Lances get dropped and knocked against cars, so the rinse nozzle needs a guard that also serves as the grip for its union nut. Taking the nozzle's seat face as zero and forward as positive, the nut is a knurled brass sleeve from -19 to +6 mm, 22 mm in diameter. It has a groove 1.5 mm smaller in diameter from 2 to 4.5 mm behind its front end, and must stay fixed in the guard. The nozzle's 10.5 mm tip ends at +12, and its spray needs a clear angle of 60°. Behind the nut an 18 mm holder and a 12 mm tube run straight back to -65. Hands apply up to 5 N·m, and a knock of 100 N may land on the front edge. The place is wet with alkaline detergent. Make 20,000 a year.

PA6-GF30 stands up to knocks and can be moulded straight round the brass nut, which keeps the pressure load to itself. The nut's groove locks it lengthwise. A torque of 5 N·m puts 455 N on 22π x 17 = 1,175 mm² of embedded surface, or 0.4 MPa.

The guard is 53 mm long and ends 7 mm ahead of the nozzle's tip, so the rim meets a wall or floor first. Its mouth is 32.9 mm wide inside, which leaves the spray free. A 2 mm front wall with a 13 mm window covers the nut's end.

Two cores, one from each end, leave a shell, a 1.6 mm hub round the nut and a 3 mm web between them. The rear bore of 25.5 mm clears the holder. Outside, the guard widens from 30.5 to 37.5 mm. Four flutes, 11.5 mm wide, give fingers a hold and run out at the rear, so the cavity draws off over them.

CAD program (CadQuery, mm):

```python
"""Nozzle guard.

z runs forward from the guard's rear end, which lies 34 mm behind the nozzle's seat face.
The values ending in _X are places along the lance and grow backward.
"""

import math
import cadquery as cq

DRAFT = 0.6
TAPER = 2 * math.tan(math.radians(DRAFT))  # change of a moulded diameter along 1 mm
INSERT_LIP = 3
INSERT_GROOVE = (1.5, 2, 4.5)  # keys an insert in its moulding: less in diameter, from, to
GUARD_D, GUARD_REAR_D, GUARD_X, GUARD_L, GUARD_WALL = 37.5, 30.5, -116, 53, 2.3
GUARD_FLUTES = 4
GUARD_FLUTE_W = 11.5
GUARD_FLUTE_L = 39
RINSE_SEAT_X = -150
RINSE_FLANGE_L = 3
GUARD_BORE, GUARD_HUB_L, GUARD_INSERT_D, GUARD_INSERT_L, GUARD_INSERT_HOLE = 25.5, 17, 22, 25, 11.5
GUARD_INSERT_X = RINSE_SEAT_X - RINSE_FLANGE_L - INSERT_LIP


def revolved(*points):
    """A round piece, from the (diameter, z) points of its half section."""
    return (
        cq.Workplane("XZ")
        .polyline([(d / 2, z) for d, z in points])
        .close()
        .revolve(360, (0, 0, 0), (0, 1, 0))
    )


def strip(outline, width, start, end):
    """A drafted strip of a revolved outline, widest at start: a rib or a flute."""
    narrow = width / 2 - abs(end - start) * math.tan(math.radians(1))
    bar = (
        cq.Workplane("YZ")
        .polyline([(-width / 2, start), (width / 2, start), (narrow, end), (-narrow, end)])
        .close()
        .extrude(max(d for d, _ in outline))
    )
    return revolved(*outline).intersect(bar)


def insert_room(d, length):
    """The outside of an insert, and so the room that it takes in its moulding."""
    less, start, end = INSERT_GROOVE
    return revolved((0, 0), (d, 0), (d, start), (d - less, start), (d - less, end), (d, end), (d, length), (0, length))


lip, mouth = GUARD_X - GUARD_INSERT_X, GUARD_D - 2 * GUARD_WALL
web, hub, window = lip - GUARD_HUB_L, GUARD_INSERT_D + 3.2, GUARD_INSERT_HOLE + 1.5

guard = revolved(
    (0, 0), (GUARD_REAR_D - 2.5, 0), (GUARD_REAR_D, 1.5), (GUARD_REAR_D + 1, 7), (GUARD_REAR_D + 3, 11),
    (GUARD_D, GUARD_L - 1), (GUARD_D - 1.6, GUARD_L), (0, GUARD_L),
)

flute = strip(
    [(GUARD_REAR_D - 1.5, 0), (GUARD_D - 4.3, GUARD_FLUTE_L), (GUARD_D + 1, GUARD_FLUTE_L + 2), (GUARD_D + 1, 0)],
    GUARD_FLUTE_W, 0, GUARD_L,
)
for i in range(GUARD_FLUTES):
    guard = guard.cut(flute.rotate((0, 0, 0), (0, 0, 1), i * 360 / GUARD_FLUTES))

# Cored from both ends, down to a web with a hub round the insert
guard = guard.cut(revolved((0, 0), (GUARD_BORE, 0), (GUARD_BORE - web * TAPER, web), (0, web)))
guard = guard.cut(revolved(
    (0, GUARD_L), (mouth, GUARD_L), (mouth - 2.7, GUARD_FLUTE_L + 1), (hub + 3.4, web + 3), (hub + 0.4, web + 3),
    (hub, lip + 2), (window, lip + 2), (window, lip), (0, lip),
))
guard = guard.cut(
    insert_room(GUARD_INSERT_D, GUARD_INSERT_L)
    .rotate((0, 0, 0), (1, 0, 0), 180)
    .translate((0, 0, lip))
)

result = guard
```
